Painters keep several spray guns and pick them by colour. The mark goes on the hose connector at the foot of the grip.

There, a 14 mm hexagon has a groove turned into it, 12 mm in diameter and 4.0 mm wide. The hexagon's corners are 16.2 mm across. Both ends of the connector are already blocked when the mark goes on: the gun on one side, a larger thread on the other. It must therefore be fitted from the side, by hand and without tools, and be replaceable with another colour.

It carries no load except knocks and wiping with solvent, at 0 to 40 °C. It should not rattle. We need 20,000 a year.

Side fitting calls for an open ring that snaps over the groove. Acetal is springy, resists solvent and can be coloured right through, so scratches do not remove the mark.

The opening is 9 mm wide. The ends must spread by 3 mm to pass the 12 mm neck, and then close behind it. The bore is 11.75 to 11.9 mm, slightly under the neck, so the ring grips and does not rattle. Its width of 3.8 mm leaves 0.2 mm in the groove.

The outside is 15 mm. It stands 0.5 mm proud of the hexagon's flats, where it is seen, and stays 0.6 mm inside the corners, which take the knocks. Bore, outside and slit all have a slight taper, so the ring leaves a plain two-part mould.

The part in FreeCAD (millimetres):

```python
"""Colour ring."""

import math

import FreeCAD as App
import Part
from FreeCAD import Vector

TAG_W = 3.8
TAG_BORE = 12
TAG_D = 15
TAG_GAP = 9

# profile drawn on the +Y side, so that the seam falls in the split
profile = Part.makePolygon([
    Vector(0, (TAG_BORE - 0.25) / 2, 0),
    Vector(0, TAG_D / 2, 0),
    Vector(0, (TAG_D - 0.15) / 2, TAG_W),
    Vector(0, (TAG_BORE - 0.1) / 2, TAG_W),
    Vector(0, (TAG_BORE - 0.25) / 2, 0),
])
ring = Part.Face(profile).revolve(Vector(0, 0, 0), Vector(0, 0, 1), 360)

# the split by which it snaps on
bottom = TAG_GAP / 2
top = bottom + TAG_W * math.tan(math.radians(1))
section = Part.makePolygon([
    Vector(-bottom, 0, 0),
    Vector(bottom, 0, 0),
    Vector(top, 0, TAG_W),
    Vector(-top, 0, TAG_W),
    Vector(-bottom, 0, 0),
])
split = Part.Face(section).extrude(Vector(0, TAG_D, 0))

result = ring.cut(split)
Part.show(result)
```
